What keeps a hand valve gas-tight is a foil clamped between body and bonnet, and this piece supplies the clamping at a tightening torque of 30 N m, against gas at up to 20.7 bar on a 20.6 mm circle. From the lower end of the body's M24 × 1 thread, that thread runs to 6.5 mm and its shoulder ends at 7.5 mm; a 22.6 mm collar follows to 9 mm, the bonnet's 22.4 mm flange has its upper face at 12 mm, and a 19 mm barrel rises from it. The body's square block lies 3 mm below the datum, and a panel may rest at 19.5 mm. Test helium from a 1.5 mm hole in the barrel at 13.5 mm must be able to escape; the place is dry, at −10 to 71 °C, and 1,200 are wanted yearly.

A union nut presses the bonnet straight down on the foil. No gas touches it, so it is turned from 303, which cuts faster than 316L, and its thread and inner shoulder can be greased. Both must be, while the bonnet's lip stays dry: a dry shoulder would drag the bonnet round on the foil.

At 30 N m it clamps with about 30 / (0.15 × 0.024) = 8.3 kN, while gas lifts the bonnet with 2.07 × 333 = 690 N. The inner shoulder bears on 59 mm² of the flange at 141 MPa. The weakest section, where relief and flats meet, has 228 mm² and 37 MPa.

The thread's 2 mm relief ends at 8.5 mm, 1 mm above the body's shoulder, so the nut can't bottom before it clamps.

Two flats 27 mm apart and 13 mm high take a spanner on the 30 mm outside. A 1.5 mm hole opens into the 0.2 mm gap round the barrel, so helium gets out wherever the nut stops turning. The nut ends at 19.5 mm, level with the panel.

The part in build123d (millimetres):

```python
"""Valve nut."""

from math import cos, radians, sin
from build123d import *

EDGE = 0.3  # broken edges
LEAK_HOLE = 1.5
FINE = 1
SCREW_RELIEF = 2
VALVE_NUT_Z = 13.5
VALVE_THREAD = 24
VALVE_THREAD_END = 20
VALVE_NUT = 30
VALVE_NUT_TOP = 33
VALVE_NUT_AF = 27
VALVE_FLAT_Z = 17.5
VALVE_FLAT_END = 30.5
VALVE_FLANGE_TOP, VALVE_BARREL, VALVE_VENT_Z = 25.5, 19, 27


def rod(d, z0, z1, mode=Mode.ADD):
    with Locations((0, 0, (z0 + z1) / 2)):
        Cylinder(d / 2, abs(z1 - z0), mode=mode)


def bore(d, z0, z1):
    rod(d, z0, z1, Mode.SUBTRACT)


def radial(angle, z):
    """The plane whose z points away from the axis at that angle and height."""
    return Plane((0, 0, z), (0, 0, 1), (cos(radians(angle)), sin(radians(angle)), 0))


def cross_hole(d, angle, z, r0, r1):
    with Locations(radial(angle, z).offset((r0 + r1) / 2)):
        Cylinder(d / 2, r1 - r0, mode=Mode.SUBTRACT)


def rounds(piece, *circles):
    """The round edges on the axis that are given as (diameter, height)."""
    edges = piece.edges().filter_by(GeomType.CIRCLE)
    return [e for e in edges for d, z in circles if abs(2 * e.radius - d) < 1e-3 and (e.arc_center - (0, 0, z)).length < 1e-3]


def bevel(piece, size, *circles):
    chamfer(rounds(piece, *circles), size)


top, lip = VALVE_NUT_TOP - VALVE_NUT_Z, VALVE_FLANGE_TOP - VALVE_NUT_Z
with BuildPart() as nut:
    rod(VALVE_NUT, 0, top)
    bore(VALVE_THREAD, 0, VALVE_THREAD_END - VALVE_NUT_Z + SCREW_RELIEF)
    bore(VALVE_THREAD - FINE * 1.08, 0, lip)
    bore(VALVE_BARREL + 0.4, 0, top)
    bevel(nut, 0.5, (VALVE_NUT, 0), (VALVE_NUT, top))
    bevel(nut, EDGE, (VALVE_BARREL + 0.4, lip))
    with Locations((0, 0, VALVE_FLAT_Z - VALVE_NUT_Z)), PolarLocations(VALVE_NUT_AF / 2, 2):  # spanner flats
        Box(VALVE_NUT, VALVE_NUT, VALVE_FLAT_END - VALVE_FLAT_Z, align=(Align.MIN, Align.CENTER, Align.MIN), mode=Mode.SUBTRACT)
    cross_hole(LEAK_HOLE, 270, VALVE_VENT_Z - VALVE_NUT_Z, 0, VALVE_NUT)

result = nut.part
```
